A robot's ABS tray is held to a flat aluminium carrier by four countersunk M4 screws. Tightened to about 3 kN, they would crush the plastic or work loose as it creeps. Design something that takes the clamping force and still holds the tray down.

At each screw the tray is 4 mm thick, or a few tenths more where its top begins to curl up, on a round seat 18 mm across that rests on the carrier. The tray can be pierced and recessed to suit your part. Parcels slide over the top, so nothing may stand above the tray's surface. The carrier's hole is 4.5 mm. The tray also changes size with temperature, and pegs locate it elsewhere. We use 12,000 of these a year.

The screw should clamp metal to metal, so a flanged sleeve goes through the tray and stands on the carrier. It is exactly 4 mm long, the tray's least thickness at a screw, so its top is flush, or slightly sunk where the tray is thicker.

The body is 9 mm across with a 4.5 mm hole, which leaves 48 mm² on the carrier. At 3 kN that is 63 MPa: easy for 6061, but too much for ABS, which yields at about 40.

A flange 13 mm across and 1.5 thick lies in a recess and holds the tray down over the 2.5 mm of plastic left under it. It stays well inside the 18 mm seat. The top is countersunk to 9 mm for the screw's head.

The sleeve is countersunk, drilled and necked on the bar, then parted off to length.

CAD program (build123d, mm):

```python
"""Tray sleeve. It stands on the carrier, and its flange holds the tray down."""

from build123d import *

TRAY_Z = 136
TRAY_SEAT_Z = 132
SINK_D = 9
SLEEVE_D = 9
SLEEVE_FLANGE = (13, 1.5)
CLEAR = {2: 2.4, 3: 3.4, 4: 4.5, 5: 5.5, 6: 6.6}  # clearance holes
UP, DOWN = (Align.CENTER, Align.CENTER, Align.MIN), (Align.CENTER, Align.CENTER, Align.MAX)
SLEEVE_L = TRAY_Z - TRAY_SEAT_Z


def turned(points):
    """A solid about z from its half section (diameter, z)."""
    with BuildPart() as solid:
        with BuildSketch(Plane.XZ):
            Polygon(*[(d / 2, z) for d, z in points], align=None)
        revolve(axis=Axis.Z)
    return solid.part


def sunk_hole(depth):
    """The hole for an ISO 10642 M4 screw, down from z = 0."""
    return turned([(0, -depth), (CLEAR[4], -depth), (CLEAR[4], (CLEAR[4] - SINK_D) / 2), (SINK_D, 0), (0, 0)])


with BuildPart() as sleeve:
    Cylinder(SLEEVE_D / 2, SLEEVE_L, align=UP)
    with Locations((0, 0, SLEEVE_L)):
        Cylinder(SLEEVE_FLANGE[0] / 2, SLEEVE_FLANGE[1], align=DOWN)
        add(sunk_hole(SLEEVE_L), mode=Mode.SUBTRACT)

result = sleeve.part
```
